Two curved wind vanes must be fixed to opposite sides of a thin upright mast, which turns with them. A rover has two such tiers, so two of these parts are made a year.
- Mast: brass, 4.96 mm across, with two 2.2 mm cross-holes, 18 mm apart, for each tier.
- Vanes: 0.5 mm stainless sheet, 32 mm high, each with a flat tab 14 mm wide and two holes 18 mm apart. The tabs lie parallel, one on each side of the mast.
- M2 × 12 mm screws with 1.6 mm nuts go through both vanes and the mast.
- Wind of 10 m/s loads one tier with about 0.4 N.
- The part slides on from the mast's top.

Flat tabs can't sit firmly on a 5 mm round rod, so the part's real work is to give them two parallel faces. Square bar already has these. A 32 mm length of 8 mm 6061 bar is sawn off, as high as the vanes, so each tab is backed over its full height.

A 5.1 mm hole along it slides over the mast with 0.14 mm of play and leaves walls of 1.45 mm. Two 2.2 mm cross-holes, 18 mm apart, line up with those in the mast. The screws then fix height and direction together, and no set screw is needed.

The stack of bar, two vanes and nut is 10.6 mm, so a 12 mm screw reaches through. Under 0.4 N of wind the stresses are trivial; the size comes from the mast and the screws.

The model, in CadQuery:

```python
"""Vane hub."""

import cadquery as cq

VANE_H = 32
VANE_HUB = 8
VANE_SCREW_PITCH = 18
VANE_BORE = 5.1
VANE_HOLE = 2.2


def holes(d, points):
    """Round holes of one size."""
    return cq.Workplane("XZ").pushPoints(points).circle(d / 2)


hub = (
    cq.Workplane("XY")
    .box(VANE_HUB, VANE_HUB, VANE_H)
    .faces(">Z")
    .workplane()
    .hole(VANE_BORE)
    .cut(
        holes(VANE_HOLE, [(0, k * VANE_SCREW_PITCH / 2) for k in (-1, 1)])
        .extrude(VANE_HUB, both=True)
    )
)

result = hub
```
